A hydraulic hammer hangs from a bracket: two 19 mm side plates welded upright on a mounting plate. Sideways load at the tool bends the joint with up to 16 kN m, so each side plate needs bracing on its outer face at two places; 120 braces a year.

From that outer face the mounting plate reaches another 58 mm. Its M20 bolts, with 43 mm washer flanges, stand 33 mm out from the face, the nearest 47 mm to one side of a brace's middle. Along the side plate, a pin collar begins 157 mm from the mounting plate. A fillet weld already fills the corner between the two plates.

A triangular gusset braces the corner with the least steel. Its foot is 50 mm, which leaves 8 mm of mounting plate outside it for the end of the weld. Along the side plate it runs 140 mm, as far as it sensibly can: the pin collar begins 17 mm further on.

Thickness is 12.7 mm. With the nearest bolt 47 mm away, that leaves 47 − 6.4 − 21.5 = 19 mm to the washer flange. The stock is S355, like the plates it joins.

The inner corner is cut off by 15 mm, so the gusset clears the fillet weld already there and does not cross it. Both tips end in a 15 mm blunt edge, because a knife edge would melt away and leave a crack starter. It nests well on a plate, so the four for each bracket come from offcuts.

The part in CadQuery (millimetres):

```python
"""Bracket rib."""

import cadquery as cq

T13 = 12.7
TOE = 15  # blunt end of a lug or gusset
SNIPE = 15  # corner cut that clears the fillet weld between the two plates

foot = 50
height = 140
thickness = T13

result = (
    cq.Workplane("XY")
    .polyline([(SNIPE, 0), (foot, 0), (foot, TOE), (TOE, height), (0, height), (0, SNIPE)])
    .close()
    .extrude(thickness)
)
```
